Faulty coils from an inspection robot are set down here until someone collects them; at least 20 must fit. A coil is 42 mm across, 10 mm wide and coated with soft enamel. It stands on edge, and its two 1 mm wire ends reach 31 mm to either side, their undersides 1 mm above the coil's centre. The gripper comes from above and gets no further right than the tray's middle. The tray stands on two 8 mm dowels, 4 mm proud of a steel deck, at −110/−85 and 110/60 mm from that middle. From the same point, neighbours leave 148 mm to the left and 117 mm behind. It is lifted off by hand and must not go back the wrong way round. Yearly number: 40.

Acetal is kind to enamel and mills cleanly, so the tray is one 33 mm plate of it, 252 x 200 mm.

Only the left half can be reached. Eight columns at 16.5 mm and three rows at 64 mm give 24 pockets there. The right half stays solid and holds the second dowel. The rows' pitch leaves 2 mm between the wire ends of neighbouring coils.

Each pocket is 11 mm wide, 0.5 mm more than the coil on each side, with a 1.5 mm lead-in. Its depth of 22 mm puts the tray's top just under the wire ends. They rest on it and keep the coil from rolling round.

The dowel holes are 6 mm deep, which leaves 5 mm under the nearest pocket. The one at −110/−85 mm is 8.4 mm wide, the one at 110/60 mm only 6.4 mm. The dowels' uneven places alone don't keep the tray from going back the wrong way round: with equal holes it drops over both dowels again after half a turn, only 25 mm further forward, with solid acetal where the gripper sets coils down. With unequal ones, a turned tray brings the smaller hole over the 8 mm dowel. Its mouth is 7.4 mm wide with the lead-in, so the dowel holds that corner up by over 3 mm. The deck's designer is asked to change the dowel at 110/60 mm from 8 to 6 mm, in a hole to match and still 4 mm proud; the tray doesn't seat on the 8 mm one. The plate is turned over once to drill both holes.

CAD program (CadQuery, mm):

```python
"""Reject tray."""

import cadquery as cq

LEAD = 0.5  # lead-in chamfers
TRAY, TRAY_ROWS = (252, 200, 33), (-64, 0, 64)
TRAY_PINS = [(-110, -85), (110, 60)]
TRAY_PIN_HOLES, TRAY_PIN_DEPTH = (8.4, 6.4), 6  # unequal, so that the tray doesn't seat after half a turn
COIL_PITCH = 16.5
COILS = 15
POCKET = (11, 50, 22)
MOUTH = 1.5  # lead-in of the pockets
POCKETS = [((k - (COILS - 1) / 2) * COIL_PITCH, y) for y in TRAY_ROWS for k in range(COILS)]
REJECT_POCKETS = [(x, y) for x, y in POCKETS if x <= 0]  # the half of the tray that the gripper reaches from above


def inner_edges(z):
    """The edges at height z that lie inside the outline of the tray."""
    x, y = TRAY[0] / 2 - 2, TRAY[1] / 2 - 2
    return cq.selectors.BoxSelector((-x, -y, z - 0.1), (x, y, z + 0.1))


part = cq.Workplane("XY").box(*TRAY, centered=(True, True, False)).edges("|Z").fillet(2)

# The slots in which the coils stand, with their lead-in
part = (
    part.faces(">Z")
    .workplane(origin=(0, 0, TRAY[2]))
    .pushPoints(REJECT_POCKETS)
    .slot2D(POCKET[1], POCKET[0], 90)
    .cutBlind(-POCKET[2])
    .edges(inner_edges(TRAY[2]))
    .chamfer(MOUTH)
)

# Seats of the pins, with a lead-in at their mouths
for point, d in zip(TRAY_PINS, TRAY_PIN_HOLES):
    part = part.cut(cq.Workplane("XY").pushPoints([point]).circle(d / 2).extrude(TRAY_PIN_DEPTH))
part = part.edges(inner_edges(0)).chamfer(LEAD)

result = part
```
